A ball screw lifts an engine carriage, and its nut must be free to tilt so that the carriage's bending doesn't reach the screw. Design the block that joins nut and carriage.

The nut is a DIN 69051 flange type: 63 mm body, 60 mm long above a flange 93 mm across, with 9 mm holes on a 78 mm circle, of which four are used. It enters from below. Two carriage plates stand on either side, inner faces 102 mm apart. Through each comes a fixed 20 mm pin on a common level axis that crosses the screw's axis; the pins end 34 mm from the screw's axis.

Normal lifting force is 13 kN upward from nut to carriage, 30 kN in a jam. The tilt is a fraction of a degree. Grease and dust are about. Sixty a year.

A plain square block does this job. It is milled from bright C45 bar, 100 × 100 mm and 50 mm high, so that it sits between the plates with 1 mm of play on each side.

The nut's body passes a 63 mm bore. Its flange lies against the underside, so lifting presses flange to block, and the four M8 screws don't carry the load. Their threads are 20 mm deep and set at 45° to the pins, where they miss the cross holes.

The pin holes are 20.05 mm, reamed in line through both sides, so the block turns freely. Each pin has 50 − 34 = 16 mm in the block. At 15 kN a side in a jam, that gives 15,000/(20 × 16) = 47 MPa of bearing pressure, modest for C45. The 50 mm height leaves 15 mm of steel above and below each pin.

CAD program (CadQuery, mm):

```python
"""Trunnion block."""

from math import cos, radians, sin, tan
import cadquery as cq

PITCH = {3: 0.5, 4: 0.7, 5: 0.8, 6: 1, 8: 1.25, 10: 1.5, 12: 1.75}


def around(d, count, start=0.0):
    """Points on a bolt circle."""
    return [(d / 2 * cos(radians(start + 360 * k / count)), d / 2 * sin(radians(start + 360 * k / count))) for k in range(count)]


PIN_D = 20
NUT_D = 63
NUT_SCREWS = around(78, 4, 45)
TRUNNION = (100, 100, 50)


def tapped(d, depth, points, plane):
    """Blind tapped holes, drilled three pitches deeper."""
    core, floor = round(d - PITCH[d] + 0.01, 1), depth + 3 * PITCH[d]
    tip = floor + core / 2 / tan(radians(59))
    drill = (
        cq.Workplane("XZ")
        .polyline([(0, 0), (d / 2, 0), (d / 2, -depth), (core / 2, -depth), (core / 2, -floor), (0, -tip)])
        .close()
        .revolve(360, (0, 0), (0, 1))
        .val()
    )
    return cq.Workplane(plane).pushPoints(points).eachpoint(lambda loc: drill.moved(loc), True)


half = TRUNNION[2] / 2
part = (
    cq.Workplane("XY")
    .box(*TRUNNION)
    .faces(">Z")
    .workplane(origin=(0, 0, 0))
    .hole(NUT_D)
    .faces("|Z")
    .edges("%CIRCLE")
    .chamfer(0.5)
)
part = (
    part.faces(">X")
    .workplane(origin=(0, 0, 0))
    .hole(PIN_D + 0.05)
    .faces("<X or >X")
    .edges("%CIRCLE")
    .chamfer(0.5)
)
underside = cq.Plane(origin=(0, 0, -half), xDir=(1, 0, 0), normal=(0, 0, -1))

result = part.cut(tapped(8, 20, NUT_SCREWS, underside))
```
